- Closes one end of a gas injector block and leads three gas streams into metering tubes. The tubes must slide out through it for cleaning.
- Datum: the block's end face, x outward; y from the centre line; h up from the block's underside. The cover lies at h = 46.
- The block's end shows five 9.5 mm bores at (y, h) = (0, 36.5), (±9.5, 26), (±9.5, 11), with open slots running down to h = -7 in a nose 13 mm wide. Two 3 mm dowels stand at (±14.5, 39).
- Gas comes down from the cover at x = 7.5, y = 0 and ±9.5, from channels 4 mm wide, for the upper three bores.
- Tubes: 6.3 mm, each with a 3.3 mm cross hole at x = 7.5.
- A 5 mm flange carries the tubes and is held by two M4 countersunk screws, 10 mm long, at (0, 7) and (0, 22). Its outer face must stay within x = 19.
- TEOS vapour, ozone and nitrogen, under 1 bar, near 70 °C.
- 120 a year.

Gas has to get from a fixed cap into a tube that slides, whichever way the tube's cross hole points. So each tube passes through a chamber, 9 mm in diameter and 8 mm deep, and 4 mm risers from the top open into the upper three.

Towards the block, each tube runs in a reamed 6.35 mm bore. The straight part is about 4.5 mm long and the play 0.05 mm, so little gas slips past. At the outer face, a seat 12.5 mm wide and 1.15 mm deep takes a 1.5 mm O-ring, squeezed 23% by the tube flange.

The cap is milled from 316L bar, 13 mm thick and 36 mm wide, then ground where it is brazed. It has the same nose as the block, so it closes the slots down to their lips. The M4 holes stop 3 mm short of the brazed face and cannot open into a slot. With the flange on, the stack reaches x = 18.

The part in OpenSCAD (millimetres):

```openscad
// Feed cap. The metering tubes slide out through it.

$fn = 96;

BLOCK_H = 46;
NOSE_W = 13;  // the same nose as the block's, to cover the ends of its slots
NOSE_H = 7;
PAIR_Y = 9.5;
VAPOUR_H = 36.5;
SEPARATOR_H = 26;
OZONE_H = 11;
BORE_AT = [[0, VAPOUR_H], for (h = [SEPARATOR_H, OZONE_H]) for (s = [-1, 1]) [s * PAIR_Y, h]];
CAP_W = 36;
FEED_T = 13;
GAS_D = 4;
DRILL_POINT = tan(20) / 2;  // drills of 140 degrees
FEED_ROW = 7.5;  // the feed cap's risers open into chambers round the tubes
CHAMBER_D = 9;
CHAMBER_H = 8;
FEED_RISERS = [for (i = [0:2]) BORE_AT[i]];
RING_SEAT_D = 12.5;
RING_SEAT_H = 1.15;
FLANGE_SCREWS = [[0, 7], [0, 22]];
DOWEL_D = 3;
CAP_DOWELS = [[-14.5, 39], [14.5, 39]];
SCREW_D = 4;
TAP_D = 3.3;
TAP_H = 7.5;
TAP_DRILL_H = 10;
LINE_D = 6.35;
eps = 0.01;

module nosed_section(width) {
    translate([-width / 2, 0]) square([width, BLOCK_H]);
    translate([-NOSE_W / 2, -NOSE_H]) square([NOSE_W, NOSE_H + eps]);
}

// Flat-bottomed hole, down from z = 0
module hole(d, depth) {
    translate([0, 0, -depth]) cylinder(d = d, h = depth + eps);
}

// Hole with a drill point below its full depth, down from z = 0
module drilled_hole(d, depth) {
    rotate_extrude()
        polygon([[0, -depth - DRILL_POINT * d], [d / 2, -depth], [d / 2, eps], [0, eps]]);
}

// Its face x = 0 is dowelled and brazed to the block, and closes the slots down to their lips; risers come down from the cover.
module end_cap(thick, row, risers) {
    difference() {
        rotate([90, 0, 90])
            linear_extrude(thick)
                difference() {
                    nosed_section(CAP_W);
                    for (p = CAP_DOWELS) translate(p) circle(d = DOWEL_D);
                }
        for (p = risers)
            translate([row, p[0], BLOCK_H])
                drilled_hole(GAS_D, BLOCK_H - p[1] + GAS_D / 2);
    }
}

difference() {
    end_cap(FEED_T, FEED_ROW, FEED_RISERS);
    translate([FEED_T, 0, 0]) rotate([90, 0, 90]) {
        for (p = BORE_AT) translate(p) {
            hole(LINE_D, FEED_T + eps);
            hole(RING_SEAT_D, RING_SEAT_H);
            drilled_hole(CHAMBER_D, CHAMBER_H);
        }
        for (p = FLANGE_SCREWS) translate(p) {
            hole(SCREW_D, TAP_H);
            hole(TAP_D, TAP_DRILL_H);
        }
    }
}
```
